- Top of a hollow arched handle on a pool robot.
- Datum: middle of the arch, on the joint with the lower half; x along the bar, z up.
- The lower half is a channel 26 mm wide and 206 mm long, with its joint on an arc of R250. A tongue 1.2 mm thick and 1.5 mm high stands on its edge, 1.3 mm in from the outside.
- Its tubular bosses, 8.4 mm across, end at z = -18, at x = ±68 and ±80. 4.2 mm thread-forming screws come up through them to z = -4 and must hold 135 N each.
- When the robot is lifted level, this half carries 100 N at the middle, between posts 148 mm apart.
- Water enters from below, and the air must get out at the top.
- A soft layer, 2 mm thick, will be bonded over the middle 112 mm. It has two 2 mm holes for the air, at x = ±2.8, y = ∓4.6.
- Sun, chlorinated water, 20,000 a year.

The screws come from below, so this half carries the threads and its top stays clean. Four bosses hang from the roof down to z = -18 and meet the lower half's. They give about 10 mm of full thread, so 135 N shears the plastic at 135/(π × 4.2 × 10) = 1 MPa.

The bar is a channel 14.5 mm deep with 2.5 mm walls. As a simple beam it sees 100 × 148/4 = 3,700 N mm. Its weakest fibre is the edge, where a rebate for the tongue leaves a 1.2 mm lip. With a section modulus near 186 mm³ there, that is about 20 MPa, which ASA carries.

Two 2 mm holes beside the crown let the air out, so the handle floods and doesn't act as a float. The part is injection moulded and parted on the arc. Its gate sits where the soft layer will cover it.

CAD program (FreeCAD, mm):

```python
"""Handle upper half."""

import math

import FreeCAD as App
import Part
from FreeCAD import Vector

SIDES = (-1, 1)  # right, left
FINE_DRAFT = 0.6  # bores, bosses and running faces
WALL = 2.5
PILOT = {2.9: 2.3, 3.5: 2.8, 4.2: 3.4}  # thread-forming screws, ISO 7049
HANDLE_Y = 131
HANDLE_ARC_R = 250
HANDLE_HALF = 103
HANDLE_WIDTH, HANDLE_DEPTH, HANDLE_EDGE_R = 26, 29, 7
GRIP_DIMPLE_STEP = 2.4
GRIP_ROWS = {1: [(4.6, 19.7)], -1: [(17.8, 6.5), (15.7, 13.7), (10.5, 18.6)]}  # dimples in the soft layer, on the upper (1) and lower (-1) half: their centres, across and out; the air leaves by two of the upper ones
POST_X = 74
HANDLE_BOSS_Z = -18
GRIP_VENT_D = 2
HANDLE_SCREWS = [(side * (POST_X + dx), HANDLE_Y) for side in SIDES for dx in (-6, 6)]


def lean(length, angle=FINE_DRAFT):
    """How far a drafted face moves in over this length."""
    return length * math.tan(math.radians(angle))


def polygon_face(points):
    return Part.Face(Part.makePolygon(points + points[:1]))


def lathe(points, at=((0, 0),)):
    """Revolves a profile of (r, z) about upright axes."""
    profile = polygon_face([Vector(r, 0, z) for r, z in points])
    solid = profile.revolve(Vector(0, 0, 0), Vector(0, 0, 1), 360)
    return Part.makeCompound([solid.translated(Vector(x, y, 0)) for x, y in at])


def boss(d, root, tip, at=((0, 0),)):
    """Round bosses or cores, d across at the tip and wider toward the root."""
    return lathe([(0, root), (d / 2 + lean(abs(tip - root)), root), (d / 2, tip), (0, tip)], at)


def bore(d, z0, z1, at=((0, 0),)):
    """Plain holes from z0 to z1."""
    return Part.makeCompound([Part.makeCylinder(d / 2, z1 - z0, Vector(x, y, z0)) for x, y in at])


def pilot_profile(screw, mouth, floor):
    r, way = PILOT[screw] / 2 + lean(screw), math.copysign(1, floor - mouth)
    return [(0, mouth), (r + 0.4, mouth), (r, mouth + 0.4 * way), (r - lean(abs(floor - mouth)), floor), (0, floor)]


def pilot(screw, mouth, floor, at):
    """Pilot holes for a thread-forming screw, with a lead-in."""
    return lathe(pilot_profile(screw, mouth, floor), at)


def handle_core(grow=0):
    """All that lies inside the arc on which the two halves meet."""
    return Part.makeCylinder(HANDLE_ARC_R + grow, 200, Vector(0, -100, -HANDLE_ARC_R), Vector(0, 1, 0))


def bar_section(w, d, radius):
    """The bar's section at x = 0, rounded at the top and bottom corners."""
    top = w - lean(d, 4)
    corners = [Vector(0, y, z) for y, z in ((w, 0), (top, d), (-top, d), (-w, 0), (-top, -d), (top, -d))]
    count = len(corners)
    edges = []
    last = corners[0]
    for i in range(1, count + 1):
        corner = corners[i % count]
        if abs(corner.z) < 1:
            edges.append(Part.LineSegment(last, corner).toShape())
            last = corner
            continue
        back = (corners[i - 1] - corner).normalize()
        ahead = (corners[(i + 1) % count] - corner).normalize()
        inward = (back + ahead).normalize()
        half_angle = back.getAngle(ahead) / 2
        setback = radius / math.tan(half_angle)
        start, end = corner + back * setback, corner + ahead * setback
        middle = corner + inward * (radius / math.sin(half_angle) - radius)
        edges.append(Part.LineSegment(last, start).toShape())
        edges.append(Part.Arc(start, middle, end).toShape())
        last = end
    return Part.Face(Part.Wire(edges))


def handle_bar(grow=0):
    """The arched bar, grown all round, with drafted ends."""
    w, d, end = HANDLE_WIDTH / 2 + grow, HANDLE_DEPTH / 2 + grow, HANDLE_HALF + grow
    waist = math.sqrt(HANDLE_ARC_R**2 - end**2) - HANDLE_ARC_R
    centre, axis = Vector(0, 0, -HANDLE_ARC_R), Vector(0, 1, 0)
    section = bar_section(w, d, HANDLE_EDGE_R + grow)
    section.rotate(centre, axis, -30)
    bar = section.revolve(centre, axis, 60)
    up, down = lean(50, 3), lean(50, 24)
    outline = [(end, waist), (end - up, waist + 50), (up - end, waist + 50), (-end, waist), (down - end, waist - 50), (end - down, waist - 50)]
    ends = polygon_face([Vector(x, -30, z) for x, z in outline]).extrude(Vector(0, 60, 0))
    return bar.common(ends)


def handle_screws():
    return [(x, y - HANDLE_Y) for x, y in HANDLE_SCREWS]


def grip_vents():
    across, out = GRIP_ROWS[1][0]
    return [(-side * lean(HANDLE_ARC_R + out, GRIP_DIMPLE_STEP / 4), side * across) for side in SIDES]


def make_handle_upper():
    part = handle_bar().cut(handle_core())
    part = part.cut(handle_bar(-WALL))
    part = part.cut(handle_bar(-1.2).common(handle_core(1.7)))  # the rebate
    bosses = boss(8.4, HANDLE_DEPTH, HANDLE_BOSS_Z, handle_screws())
    bosses = bosses.common(handle_core(HANDLE_DEPTH / 2 - 1.2))
    bosses = bosses.cut(pilot(4.2, HANDLE_BOSS_Z, HANDLE_DEPTH, handle_screws()))
    part = part.fuse(bosses).removeSplitter()
    return part.cut(bore(GRIP_VENT_D, 0, HANDLE_DEPTH, grip_vents()))


result = make_handle_upper()
Part.show(result)
```
